A hand press keeps its hydraulic oil in a soft nitrile bladder, and this part closes the filling neck. The neck is a plain tube of the same rubber: 7 mm bore, 11 mm outside, with the bore straight for 8 mm from its end face. The bladder lies inside a steel tube of 21 mm bore, which is open for at least 60 mm beyond the neck. The oil is mineral and near atmospheric pressure, but the tool gets dropped and used upside down, and must not weep. The fitter closes the neck by hand after bleeding, and opens it again for service. Make 4,000 a year.

With so little pressure, a plain push fit is enough, and a thread would have nothing firm to bite on in a soft neck. The plug is solid nitrile rubber, moulded in one piece, and stands the same oil as the bladder.

Its shank is 7.8 mm in a 7 mm bore, so plug and neck press on each other all round. It is 8 mm long and uses the whole straight length of the bore. The last millimetre tapers to 6.4 mm, smaller than the bore, so that it finds its way in.

A flange of 11 mm, the size of the neck, stops it at the end face. The flange is 2.5 mm thick, which gives fingers an edge to pull on, and it stays well clear of the 21 mm tube.

CAD program (CadQuery, mm):

```python
"""Filler plug."""

import cadquery as cq

FILLER_D = 7
FILLER_PLUG = [(-2.5, FILLER_D + 4), (0, FILLER_D + 4), (0, FILLER_D + 0.8), (7, FILLER_D + 0.8), (8, FILLER_D - 0.6)]

points = [(0, FILLER_PLUG[0][0]), *[(d / 2, at) for at, d in FILLER_PLUG], (0, FILLER_PLUG[-1][0])]

plug = (
    cq.Workplane("XZ")
    .polyline(points)
    .close()
    .revolve(360, (0, 0), (0, 1))
    .faces("<Z")
    .edges()
    .fillet(0.6)
)

result = plug
```
